Three compound gears in each joint of a snake robot turn on fixed, hardened pins of 1.5 mm diameter, and each gear needs a plain bearing at both ends. The bearing sits in a 2.7 mm bore in the steel gear, with 1.7 mm of depth, and turns with the gear. The worst one carries 70 N at about 150 rpm, and 370 N for a moment when the overload clutch slips; the fastest turns at 2,500 rpm under about 9 N. Molybdenum disulphide grease is packed in at assembly and isn't renewed. Yearly need: 576.

Phosphor bronze runs well on a hardened pin with little grease. On 1.5 × 1.7 mm of bearing area, 70 N is 27 MPa and the momentary 370 N is 145 MPa, which drawn bronze carries.

The bush is drilled, turned and parted off from bar. Its bore is 1.55 mm, for 0.05 mm of running clearance. The outside is 2.67 mm, which leaves 0.03 mm in the seat for retaining compound; a press fit would close so small a bore.

It fills the seat's 1.7 mm, as every bit of length lowers the pressure. A 0.3 mm chamfer on the leading end guides it in.

The model, in FreeCAD:

```python
"""Gear bush."""

import FreeCAD as App
import Part
from FreeCAD import Vector

BOND_GAP = 0.03
LEAD_IN = 0.3
BUSH_SEAT = 2.7
BUSH_LENGTH = 1.7
GEAR_PIN_HOLE = 1.55
BUSH_R = (BUSH_SEAT - BOND_GAP) / 2
BUSH_OUTSIDE = [(BUSH_R - LEAD_IN, BUSH_LENGTH), (BUSH_R, BUSH_LENGTH - LEAD_IN), (BUSH_R, 0)]
outline = [*BUSH_OUTSIDE, (GEAR_PIN_HOLE / 2, 0), (GEAR_PIN_HOLE / 2, BUSH_LENGTH)]

points = [Vector(r, 0, z) for r, z in outline]
profile = Part.Face(Part.makePolygon(points + points[:1]))

result = profile.revolve(Vector(0, 0, 0), Vector(0, 0, 1), 360)
Part.show(result)
```
